- Latches a glass incubator door: a knob turns it 90°, from upright to level, behind a fixed catch.
- Datum: the knob's axis and the pane's outer face.
- It turns on a 6 mm stud and is pressed by a wave washer against a 20 mm shoulder, 7 mm in front of the pane.
- Two 2.2 mm tapping screws, 26 mm apart across the axis and square to the tongue, fix the knob in front of it.
- A fixed 5 mm stop pin stands 13 mm from the axis, 45° below level on the side away from the catch. It must limit the turn.
- The catch's lip starts 52 mm from the axis and its pocket ends at 69 mm. The lip's underside lies 3 mm in front of the pane's face.
- The pane ends at 40 mm; a 2 mm plate on it has corners 46.7 mm from the axis.
- The chamber gasket's 30 N puts 15 N on the tip.
- 180 °C, ethanol; 1,500 a year.

The tongue turns 7 mm above the glass but has to hook behind a lip only 3 mm above it. A flat strip can't do both, so the arm steps down by 6 mm. It is laser cut from 2 mm stainless 304 and cranked in one stroke.

The step begins 43 mm out, past the pane's edge, and passes the plate's corners with 1.1 mm to spare. The tip ends at 65 mm, with nearly 13 mm under the lip. Swung upright, it lies 1 mm clear of the glass.

Round the stud the tongue is a 40 mm disc with a 6.2 mm hole. A curved slot in it, 5.6 mm wide, runs round the stop pin. Its end centres lie 88° apart, and 0.3 mm of play at each end makes up the 90°.

The arm is 16 mm wide. Where it leaves the disc, 15 N at the tip gives 15 × 46.5 = 700 N mm on 10.7 mm³, or 65 MPa, against about 140 MPa yield at 180 °C (205 MPa cold).

CAD program (build123d, mm):

```python
"""Tongue, seen level. The knob's axis is x = y = 0; z = 0 is the disc's back, 7 mm in front of the pane's outer face. z points away from the pane, y up, and the arm runs along -x to the catch."""

from math import cos, radians, sin
from build123d import *

KNOB_TURN = 90
KNOB_PINS = 13
LATCH_T = 2
TONGUE_STEP = 6
STUD_D = 6
STOP_D = 5


def pierce(places, d, length=16):
    with Locations(*places):
        Cylinder(d / 2, length, mode=Mode.SUBTRACT)


def flange(start, width, t, *legs, r=None):
    """Sheet that runs on along x from start. Each leg is a bend (+ is up, inner radius r, or t by default) and a straight length."""
    r = r or t
    with BuildPart() as strip:
        for angle, length in legs:
            centre = r + t if angle > 0 else -r
            if angle:
                with BuildSketch(Plane(start * Pos(0, 0, t / 2) * Rot(0, 90, 0))):
                    Rectangle(t, width)
                revolve(axis=Axis((0, 0, centre), (0, -angle, 0)).located(start), revolution_arc=abs(angle))
                start = start * Pos(0, 0, centre) * Rot(0, -angle, 0) * Pos(0, 0, -centre)
            if length:
                with Locations(start):
                    Box(length, width, t, align=(Align.MIN, Align.CENTER, Align.MIN))
                start = start * Pos(length, 0)
    return strip.part


def knob_pins(z):
    return [Pos(0, v, z) for v in (-KNOB_PINS, KNOB_PINS)]


slope = 50
run = (TONGUE_STEP - 3 * LATCH_T * (1 - cos(radians(slope)))) / sin(radians(slope))
with BuildPart() as tongue:
    with BuildSketch():
        Circle(20)
        Circle(STUD_D / 2 + 0.1, mode=Mode.SUBTRACT)
        SlotArc(CenterArc((0, 0), KNOB_PINS, 1 - KNOB_TURN / 2, KNOB_TURN - 2, mode=Mode.PRIVATE), STOP_D + 0.6, mode=Mode.SUBTRACT)
    extrude(amount=LATCH_T)
    add(flange(Rot(0, 0, 180) * Pos(10, 0), 16, LATCH_T, (0, 33), (-slope, run), (slope, 14)))
    fillet(tongue.edges().filter_by(Axis.Z).group_by(Axis.X)[0], 3)
    pierce(knob_pins(0), 2.5)

result = tongue.part
```
